The thin plastic lid of a carrier robot cannot hold hinge screws, so a rail glued under its flat rear edge takes them and ties the lid's two side ribs together. With x from the centreline and y measured forward from the hinge axis, the lid ends at y = 7, the ribs' inner faces stand at x = ±193.5 and run forward from y = 19, and two 50 mm wide hinge leaves bear on the rail's underside, with M5 screws at x = ±145 and ±175, y = 15, that reach 6 mm in and must not touch the lid. Each hinge resists with 1.5 N m, the lid weighs 1.1 kg and is often pulled open by one corner, and 300 are built a year.

Screws and a twisting pull both call for metal here. I laser the rail from 8 mm 5052 plate, then drill and tap it in a jig. The hinge screws get 6 mm of thread and end 2 mm below the lid.

The rail is 387 mm long and fits between the ribs. At the hinges it is 16 mm wide, with the threads on its middle line. Between them it narrows to 10 mm, since no screws go in there.

A lid pulled by one corner tries to skew against its hinges. Each end therefore turns forward in a horn, 60 mm long from the lid's rear edge, 10 mm wide at its tip and 20 mm where it meets the hinge seat. The horn is glued to the lid above and, over 48 mm, to the rib beside it. Rounded inner corners lead the load from horn to hinge seat.

The part in build123d (millimetres):

```python
"""Lid rail. Here y runs to the rear, with the hinge axis at y = 264; the underside lies on z = 0."""

import math
from build123d import *

RAIL_T, RAIL_HALF, RAIL_W, RAIL_WAIST, RAIL_HORN = 8, 193.5, 16, 10, (60, 60)
HINGES_X, HINGE_Y = (160, -160), 264
HINGE_PITCH = 30
LID_REAR = HINGE_Y - 7


def outline(*corners, on=Plane.XY):
    """A closed outline. A corner's third number rounds it, or bevels it if negative."""
    points, runs = [Vector(*c[:2]) for c in corners], []
    for k, (corner, p) in enumerate(zip(corners, points)):
        size = corner[2] if len(corner) > 2 else 0
        a, b = (points[k - 1] - p).normalized(), (points[(k + 1) % len(points)] - p).normalized()
        half = math.acos(max(-1, min(1, a.dot(b)))) / 2
        cut = size / math.tan(half) if size > 0 else -size
        crown = p + (a + b).normalized() * (size / math.sin(half) - size) if size > 0 else None
        runs.append((p + a * cut, crown, p + b * cut))
    edges = []
    for (start, crown, end), following in zip(runs, runs[1:] + runs[:1]):
        if (end - start).length > 1e-6:
            edges.append(Edge.make_line(start, end) if crown is None else Edge.make_three_point_arc(start, crown, end))
        if (following[0] - end).length > 1e-6:
            edges.append(Edge.make_line(end, following[0]))
    face = Face(Wire(edges))
    return on * (face if face.normal_at().Z > 0 else -face)


HINGE_SCREWS_X = [x + k * HINGE_PITCH / 2 for x in HINGES_X for k in (-1, 1)]

horn_x, horn_y, pad, waist = RAIL_HALF - RAIL_HORN[0], LID_REAR - RAIL_HORN[1], LID_REAR - RAIL_W, LID_REAR - RAIL_WAIST
with BuildPart() as rail:
    with BuildSketch():
        add(outline((0, LID_REAR), (RAIL_HALF, LID_REAR, 2), (RAIL_HALF, horn_y, 2), (RAIL_HALF - RAIL_WAIST, horn_y, 4), (RAIL_HALF - 2 * RAIL_WAIST, pad, 15), (horn_x, pad, 10),
                    (horn_x - 15, waist, 10), (0, waist)))
        mirror(about=Plane.YZ)
        with Locations(*[(x, HINGE_Y - HINGE_PITCH / 2) for x in HINGE_SCREWS_X]):
            Circle(2.5, mode=Mode.SUBTRACT)  # M5
    extrude(amount=RAIL_T)

result = rail.part
```
